- A mower deck has a hood over its front opening and another over the rear one. At each hood's outer edge a rubber curtain hangs to stop stones; this part carries the curtain.
- Datum: the cutter's axis and the hood roof.
- The roof is 4 thick. Its outer edge is an arc of 457 radius, 55° to each side of the middle.
- The curtain lies outside it, 5 thick. A 20 mm wide clamp strip presses it on with seven M6 bolts, 17° apart.
- At the front the curtain is held above the roof; at the rear it must be held below, to pass under other parts.
- Thrown stones; up to 5.35 kN if the hood is driven against a stump.
- 400 a year.

One shape can serve both hoods if it works either way up. The lip is a 3 mm S235 strip, 24 high, laser-cut flat with its holes and then rolled to 457 mm inside. It is welded to the roof's edge, standing up at the front and turned over at the rear.

The roof covers 4 mm of the height, which leaves 20 mm free, the width of the clamp strip. The bolt row lies 10 mm from the free edge and so 10 mm from the roof. An M6 nut, under 6 mm from centre to corner, turns there without touching the roof.

The seven holes are 7 mm, at 17° steps, or about 136 mm along the arc.

A stump's 5.35 kN goes straight through the lip into the roof's edge. At 235 MPa, 4 mm of roof needs only 6 mm of contact to carry it. The free part may dent.

The model, in CadQuery:

```python
"""Hood lip. z = 0 is its row of bolts."""

import math
import cadquery as cq

SKIRT_T = 3
MOUTH_ANGLE = 55
HOOD_R = 460
HOOD_LIP = 24
FLAP_BOLT_ANGLES = range(-51, 52, 17)
FLAP_BOLT_EDGE = 10


def polar(radius, degrees):
    return radius * math.cos(math.radians(degrees)), radius * math.sin(math.radians(degrees))


def curved(radius, thickness, angle, zs):
    """A rolled strip outside a radius, over an angle to each side of +y."""
    outer = radius + thickness
    return (
        cq.Workplane("XY", origin=(0, 0, zs[0]))
        .moveTo(*polar(radius, 90 - angle))
        .lineTo(*polar(outer, 90 - angle))
        .threePointArc((0, outer), polar(outer, 90 + angle))
        .lineTo(*polar(radius, 90 + angle))
        .threePointArc((0, radius), polar(radius, 90 - angle))
        .close()
        .extrude(zs[1] - zs[0])
    )


lip = curved(HOOD_R - SKIRT_T, SKIRT_T, MOUTH_ANGLE, (FLAP_BOLT_EDGE - HOOD_LIP, FLAP_BOLT_EDGE))

flap_hole = cq.Workplane("XZ", origin=(0, HOOD_R + 1, 0)).circle(7 / 2).extrude(SKIRT_T + 2)
for a in FLAP_BOLT_ANGLES:
    lip = lip.cut(flap_hole.rotate((0, 0, 0), (0, 0, 1), a))

result = lip
```
